Between flights the crew of a spray drone swaps the battery in under a minute, in gloves. The pack stays strapped to this carrier, which slides in from the tail onto the tank's deck. The datum is the aircraft's centre, +y forward.

- Pack: 177 × 195 × 66 mm, 4.8 kg, centred at y 12; held by two straps, 20 mm wide and 1.5 mm thick.
- The carrier stands on glued-on spacers, 3 mm high.
- Front: a fixed keeper with a 10 mm upright boss at x 0, y 119, and a lip 5.4 mm above the deck.
- Rear: one M4 thumb screw at x 0, y −112.
- Bay: x ±105, closed at y 138, open aft; the deck ends at y −211.
- There must be a grip for pulling it out.
- Spray and rinsing water. One per aircraft, 4,000 a year.

The keeper's lip leaves 5.4 mm over the deck and the spacers take 3, so 2 mm sheet slides under with 0.4 mm of play. Flat 5052-H32, cut by laser and anodised, needs neither bends nor a tool.

In front the plate ends in an open fork, 10.6 mm wide, that slides round the keeper's boss and locates it sideways. The lip holds the front down, and the single thumb screw at the tail holds the rest. Behind that screw a tongue runs on to y −150. A finger hole in it would be no grip for a gloved hand: the deck runs on to y −211, 3 mm under the tongue, so a finger would get only 5 mm deep and couldn't hook the edge. The tongue therefore has a 26 × 4 mm slot, 10 mm from its end, for a pull loop of 20 × 1.5 mm polyester webbing, which is sewn through the slot and round the tongue's end after anodising. The loop is 120 mm long from the slot and reaches y −260, 49 mm past the deck's end. Under the tongue the webbing takes half of the 3 mm gap; the seam, twice as thick, must lie behind the tongue.

The strap slots are 26 × 4 mm. The outer ones stand at x ±89, right at the pack's sides, so the straps pull straight down; nearly 8 mm of metal remains outside them. The plate is 198 mm wide, which leaves 6 mm a side in the bay. Slanting slots in the middle take out weight.

CAD program (FreeCAD, mm):

```python
"""Battery plate. With the thumb screw out, it slides aft on its feet with the battery strapped on."""

import math

import FreeCAD as App
import Part
from FreeCAD import Vector

SHEET = 2
PLATE_HALF, PLATE_FROM, PLATE_TO, PLATE_PIN_Y, PLATE_SCREW_Y = 99, -92, 126, -112, 119  # the battery's plate
KEEPER_BOSS = 10
PACK = (88, 195, 66)
PACK_X = 44.5
STRAP_YS, STRAP_W, WEBBING = (-50, 70), 20, 1.5


def both_sides(points):
    """An outline from its half at +x."""
    return [*points, *[(-p[0], *p[1:]) for p in reversed(points)]]


def outline(points):
    """A face through corners (x, y, radius)."""
    arcs = []
    for before, p, after in zip(points[-1:] + points[:-1], points, points[1:] + points[:1]):
        corner, radius = Vector(p[0], p[1], 0), p[2]
        u = (Vector(before[0], before[1], 0) - corner).normalize()
        v = (Vector(after[0], after[1], 0) - corner).normalize()
        half = u.getAngle(v) / 2
        reach = radius / math.tan(half)
        middle = corner + (u + v).normalize() * (radius / math.sin(half) - radius)
        arcs.append((corner + u * reach, middle, corner + v * reach))
    edges = []
    for arc, following in zip(arcs, arcs[1:] + arcs[:1]):
        edges.append(Part.Arc(*arc).toShape())
        edges.append(Part.LineSegment(arc[2], following[0]).toShape())
    return Part.Face(Part.Wire(edges))


def slot(x, y, length, width, angle=0):
    """A cutter for a round-ended slot, centred on (x, y), through the sheet."""
    r = width / 2
    h = length / 2 - r
    face = Part.Face(Part.Wire([
        Part.LineSegment(Vector(-h, -r, 0), Vector(h, -r, 0)).toShape(),
        Part.Arc(Vector(h, -r, 0), Vector(h + r, 0, 0), Vector(h, r, 0)).toShape(),
        Part.LineSegment(Vector(h, r, 0), Vector(-h, r, 0)).toShape(),
        Part.Arc(Vector(-h, r, 0), Vector(-h - r, 0, 0), Vector(-h, -r, 0)).toShape(),
    ]))
    face.Placement = App.Placement(Vector(x, y, -1), App.Rotation(Vector(0, 0, 1), angle))
    return face.extrude(Vector(0, 0, SHEET + 2))


rows = (STRAP_YS[0], sum(STRAP_YS) / 2, STRAP_YS[1])
strap_x, boss = PACK_X + PACK[0] / 2 + WEBBING / 2, KEEPER_BOSS / 2 + 0.3
fork = [(boss + 8, PLATE_TO, 3), (boss, PLATE_SCREW_Y + 1.5, 2), (boss, PLATE_SCREW_Y - boss, 4)]  # open in front, round the keeper's boss
plate = outline(both_sides([(22, PLATE_PIN_Y - 38, 8), (42, PLATE_FROM, 8), (PLATE_HALF, PLATE_FROM, 8), (PLATE_HALF, PLATE_TO - 12, 4), (84, PLATE_TO - 12, 3), (80, PLATE_TO, 3),
                            *fork])).extrude(Vector(0, 0, SHEET))

cuts = [slot(x, y, STRAP_W + 6, 4, 90)
        for x in [side * x for side in (1, -1) for x in (strap_x, strap_x - 12, strap_x - 24)] + [0]
        for y in rows]
for side in (1, -1):
    for y in range(STRAP_YS[0] - 4, STRAP_YS[1] + 5, 16):
        cuts.append(slot(side * 34, y, 44, 4, -side * 30))
cuts.append(Part.makeCylinder(2.25, SHEET + 2, Vector(0, PLATE_PIN_Y, -1)))
cuts.append(slot(0, PLATE_PIN_Y - 26, STRAP_W + 6, 4))  # for the pull loop, which is sewn on and isn't drawn

result = plate.cut(cuts)
Part.show(result)
```
